Pivot for a swinging steel bar that stops a robot's turn. Heights are from the floor of a socket in the iron base.
- Socket: 20 mm diameter, 10 mm deep. An M12 thread runs on down from its floor, on the same axis. Its screw is of class 12.9.
- Bar: lies from 10 to 34 mm, with an eye of 20 mm. It must swing freely by 16 degrees each way and must not lift off.
- Side load from the bar: 11.6 kN at the drive's peak, acting at 22 mm height. The M12 screw must carry none of it.
- Shop air with oil and damp. The pivot is changed by a fitter after a crash.
- Yearly need: 400.

The screw must clamp something other than the bar, or the bar would not swing. So this is a collared sleeve that stands on the socket's floor and takes the clamping itself.

Its 19.92 mm outside fits both socket and eye with 0.08 mm of play. The collar, 30 mm across and 3 thick, starts at 34.5 mm and leaves the bar 0.5 mm of float. The 13 mm bore stands 0.5 mm clear of the screw all round, so the side load goes from sleeve to socket.

Shear is 11,600 / 179 mm² = 65 MPa. Bending over the 12 mm from socket mouth to bar centre is 139 N m / 635 mm³ = 219 MPa. The clamping adds to that: fully tightened, the screw pulls about 70 kN, and 70,000 / 179 mm² = 391 MPa, so the pressed side of the sleeve sees 610 MPa. C45 yields below 500 MPa even when quenched and tempered; a sleeve of it would be squashed, and the bar could lose its 0.5 mm of float and jam. So the steel is 42CrMo4, quenched and tempered, which yields at about 750 MPa, 1.2 times the load. A crash will overload it, so it is a plain turned part that is cheap to renew, zinc-plated against rust.

The part in OpenSCAD (millimetres):

```openscad
// Stop bush.

$fn = 96;

STOP_SIZE = [173, 40, 24];
STOP_BUSH = [20, 30, 3];
STOP_SOCKET_DEPTH = 10;  // the bush stands in it, so that the screw takes no shear
STOP_SCREW_GRIP = STOP_SOCKET_DEPTH + STOP_SIZE[2] + 0.5 + STOP_BUSH[2];

bore_r = 6.5;
body_r = STOP_BUSH[0] / 2 - 0.04;
head_r = STOP_BUSH[1] / 2;
chamfer = 0.5;

// A turned profile from corners (r, z)
STOP_BUSH_PROFILE = [
    [bore_r, 0],
    [body_r - chamfer, 0],
    [body_r, chamfer],
    [body_r, STOP_SCREW_GRIP - STOP_BUSH[2]],
    [head_r, STOP_SCREW_GRIP - STOP_BUSH[2]],
    [head_r, STOP_SCREW_GRIP - chamfer],
    [head_r - chamfer, STOP_SCREW_GRIP],
    [bore_r, STOP_SCREW_GRIP]
];

module turned(profile) {
    rotate_extrude()
        polygon(profile);
}

turned(STOP_BUSH_PROFILE);  // of 42CrMo4, quenched and tempered: the screw's clamping would squash C45
```
